Farm water carries leaves and grit, and the smallest passage downstream in our spraying drone is a 1.8 mm jet. We need a strainer in the tank's filler that catches what could block it while the tank is being filled.

Datum is the neck's lip. The neck is 124 mm across outside and bored to 118 mm for a depth of 44 mm. A flat rubber seal lies on the lip and another lies under the screwed cap; each is 2 mm thick and is squeezed to 1.6 mm. The strainer hangs between the two seals and has to be part of that joint. The lower seal should stay on the strainer when it is lifted out; its hole is 115.4 mm across.

Pesticides and fertiliser wet it every day, and it gets knocked out over a bucket. 3,000 a year.

The strainer must stop grit and leaves that could plug a 1.8 mm jet. Slots 1.6 mm wide and 15 mm long would stop round grit, but flat grit and bits of leaf up to 15 mm wide would slip through them edgewise and could plug the jet. So the floor has round holes, 1.4 mm across at its underside. A flat piece wider than that can't pass edgewise either, and what does pass is at least 0.4 mm narrower than the jet.

There are 612 holes of 1.54 mm² in twelve rings, which give about 940 mm² of opening; forty-two of those slots would give 985 mm². A mesh welded over wider slots would stop the same grit, but it would be a second piece, on a weld that the daily knocks could open.

The basket is 116 mm across at the top, so the 118 mm bore centres it with 1 mm of play all round. It narrows to 108 mm at the floor, which helps it drop in and leave the mould. It is 42 mm deep and hangs from the raised lower seal, so it ends inside the bored length. A flange 123 mm across and 1.6 mm thick lies between the seals. The lower seal's hole is 0.6 mm smaller than the basket, so it stretches on and stays there.

PP resists the chemicals and survives knocks. It is injected through the middle of the floor, so it fills evenly. The holes run in the mould's direction, and pins on the core form them without drilling. They widen to 1.5 mm at the top, so the pins draw out easily and caught grit falls out when the strainer is knocked out upside down. At least 1.7 mm of floor stays between the holes, for the PP to flow through.

The part in CadQuery (millimetres):

```python
"""Inlet strainer. Basket with a finely holed floor that hangs in the neck; z = 0 is the flange's underside, 1.6 above the neck's lip"""

import cadquery as cq

TANK_WALL = 3
FILLER_D = 124
STRAINER_T = 1.6
NECK_BORE = FILLER_D - 2 * TANK_WALL

STRAINER_DEPTH, STRAINER_R = 42, NECK_BORE / 2 - 1  # the neck centres it

r, t, low = STRAINER_R, STRAINER_T, -STRAINER_DEPTH
basket = (
    cq.Workplane("XZ")
    .polyline([
        (0, low),
        (r - 4, low),
        (r, 0),
        (FILLER_D / 2 - 0.5, 0),
        (FILLER_D / 2 - 0.5, t),
        (r - t, t),
        (r - 4 - t, low + t),
        (0, low + t),
    ])
    .close()
    .revolve(360, (0, 0), (0, 1))
    .edges(cq.selectors.NearestToPointSelector((0, 0, low)))
    .fillet(4)
    .edges(cq.selectors.NearestToPointSelector((0, 0, low + t)))
    .fillet(2.4)
)

# holes narrower than the 1.8 jet, and wider at the top for the core's pins
hole = cq.Solid.makeCone(0.7, 0.75, t)
for ring in range(3, 15):  # the middle stays whole for the gate
    holes = (
        cq.Workplane("XY", origin=(0, 0, low))
        .polarArray(3.2 * ring, 0, 360, 6 * ring)
        .eachpoint(lambda loc: hole.moved(loc), useLocalCoordinates=True)
    )
    basket = basket.cut(holes)

result = basket
```
